Where two cables leave a plastic cover, the opening lets in dust and the cables can chafe. We want a filler for it, glued to the cover, which has to come away from the cables when the cover is lifted off for service.

Datum: middle of the opening on the cover's rim, x across, y up from the rim. The opening has a round top, 18 mm across and reaching y = 28, and its sides spread by 4 degrees each toward the rim, where it is open. The rim stands 3 mm clear of the metal plate under it here. The cover's wall is 2.5 mm thick. The cables stay in place; they are 7 mm in diameter at (3.5, 19) and 6 mm at (-4, 19). They pull only by their own weight.

Indoor air, sweat, occasional splashes. Two go on each product, so 400 a year.

The filler must grip, seal lightly and open again, so it is soft: EPDM rubber, which stands sweat and ageing. A flat piece is enough, water-jet cut from 2.5 mm sheet to match the cover's wall; the slits and the neck between the holes are too narrow for a clean die cut in rubber this thick. A moulded grommet with lips would need its own tool and gain little here.

The outline repeats the opening down to the rim, about 20.7 mm wide at its foot. The two holes are 6.8 and 5.8 mm, each 0.2 mm smaller than its cable, so the rubber hugs them. That leaves 2.1 mm of rubber outside each hole and 1.2 mm between them.

From each hole a 1 mm slit runs straight down to the open foot. The rubber can't just spread sideways: 13 mm of cable and 17 mm of rubber don't fit side by side in an opening about 19 mm wide. As the cover is lifted, the tongue between the slits is folded out of the wall by hand. That leaves 8.5 mm, so the cables slip out one after the other, and nothing has to be unplugged. The tongue hangs by the 1.2 mm between the holes and tears if it is pulled hard. The rubber ends at the rim, so as drawn it leaves a 3 mm gap above the plate. Before it is used, a soft foam gasket 4 mm thick must be laid on the plate under its foot. The slits remain as narrow gaps, so with that gasket this keeps out most dust and stray splashes, not a jet.

The part in FreeCAD (millimetres):

```python
"""Cable grommet. A rubber wall that fills the opening in a cover's wall and grips both cables; it is slit, so that the cover lifts off them."""

import math
import FreeCAD as App
import Part
from FreeCAD import Vector

SKIN = 2.5  # wall of the mouldings
SHUT_OFF = 4
CROSSING, CROSSING_Z = (114, 18, 28), 19  # the opening: its place on the product (not used here), width, and reach from the rim; then the cables' y in it


def arch(width, top, length):
    """A round-topped plate that stands on y = 0, drawn in XY and reaching length upward."""
    centre, lean = top - width / 2, math.radians(SHUT_OFF)
    x, y = width / 2 * math.cos(lean), centre + width / 2 * math.sin(lean)
    foot = x + y * math.tan(lean)
    sides = Part.makePolygon([Vector(-x, y, 0), Vector(-foot, 0, 0), Vector(foot, 0, 0), Vector(x, y, 0)])
    crown = Part.Arc(Vector(x, y, 0), Vector(0, top, 0), Vector(-x, y, 0)).toShape()
    return Part.Face(Part.Wire(sides.Edges + [crown])).extrude(Vector(0, 0, length))


CROSSING_CABLES = [(3.5, 7), (-4, 6)]  # x from the opening's middle, and diameter: battery cable, left hip's cable

grommet = arch(*CROSSING[1:], SKIN)
for x, d in CROSSING_CABLES:
    hole = Part.makeCylinder(d / 2 - 0.1, 3 * SKIN, Vector(x, CROSSING_Z, -SKIN))
    slit = Part.makeBox(1, 2 * CROSSING_Z, 3 * SKIN, Vector(x - 0.5, -CROSSING_Z, -SKIN))
    grommet = grommet.cut(hole).cut(slit)

result = grommet.removeSplitter()
Part.show(result)
```
